Two of these go on every vise, one on each jaw, so we need 4,000 a year. They are the faces that grip the work, mostly rough steel, and they get filed, sawn into and hammered near. When worn they are changed at the bench with a hexagon key.

Each jaw is 114 mm wide. Its flat seat lies 19 mm behind the plane where the gripping face must be. A horizontal tongue, 14 mm wide and 6 high, runs the full width of the seat. From the tongue's middle the seat reaches 17.5 mm up, to the jaw's top, and about as far down, where the jaw's head ends. Two M6 threads, 15 mm deep, are tapped into the tongue at 38 mm to each side of the centre.

The jaws close with up to 10 kN, sometimes on a small piece at one end. Hammering on the work pushes the part down along the seat.

Gripping rough steel takes a face harder than the work, so it is O1 tool steel, sawn from flat bar. Groove, holes and teeth are cut soft; then it is hardened and ground.

The size follows the seat: 114 × 35 × 19 mm, flush with the jaw's top.

- A groove across the back, 14.2 mm wide, sits on the tongue, so hammering loads the tongue and not the screws. It is 6.5 mm deep, 0.5 more than the tongue, so the back beds on the seat.
- Two 6.6 mm holes have recesses 11 mm wide and 7.5 deep. The 6 mm high cap heads then lie 1.5 mm below the face, under the 0.7 mm deep teeth, with 5 mm of steel beneath them.
- The teeth are V-grooves along both diagonals, spaced 4 mm along the facing's length, so they hold against slip in any direction.
- A 1 mm chamfer runs round the gripping face.

The part in CadQuery (millimetres):

```python
"""Facing. Length along x, teeth upward at z = 0."""

import cadquery as cq

PLAY = 0.2
JAW_W = 114
FACING_H = 35
FACING_T = 19
TONGUE_H = 14
TONGUE_T = 6
GROOVE_W, GROOVE_T, TOOTH_PITCH, TOOTH_DEPTH = TONGUE_H + PLAY, TONGUE_T + 0.5, 4, 0.7
TOOTH_COUNT = (JAW_W + FACING_H) // TOOTH_PITCH
FACING_EDGE = 1  # chamfer round the teeth
FIXING_Y = (-38, 38)
FIXING_HOLE, FIXING_RECESS, FIXING_SEAT = 6.6, 11, 7.5

serration = (
    cq.Workplane("YZ")
    .polyline([(0, -TOOTH_DEPTH), (TOOTH_DEPTH + 0.2, 0.2), (-TOOTH_DEPTH - 0.2, 0.2)])
    .close()
    .extrude(FACING_H, both=True)
)
groove = (
    cq.Workplane("YZ", origin=(0, 0, -FACING_T))
    .rect(GROOVE_W, 2 * GROOVE_T)
    .extrude(JAW_W, both=True)
    .edges("|X")
    .fillet(0.5)
)
fixing = (
    cq.Workplane("XY")
    .circle(FIXING_RECESS / 2)
    .extrude(-FIXING_SEAT)
    .edges("<Z")
    .fillet(0.5)
    .union(cq.Workplane("XY").circle(FIXING_HOLE / 2).extrude(-FACING_T))
)

part = (
    cq.Workplane("XY")
    .rect(JAW_W, FACING_H)
    .extrude(-FACING_T)
    .faces(">Z")
    .chamfer(FACING_EDGE)
    .cut(groove)
)
for x in FIXING_Y:
    part = part.cut(fixing.translate((x, 0, 0)))
for angle in (45, -45):
    tooth = serration.rotate((0, 0, 0), (0, 0, 1), angle).val()
    teeth = (
        cq.Workplane("XY")
        .rarray(TOOTH_PITCH, 1, TOOTH_COUNT, 1)
        .eachpoint(lambda loc: tooth.moved(loc))
    )
    part = part.cut(teeth)

result = part
```
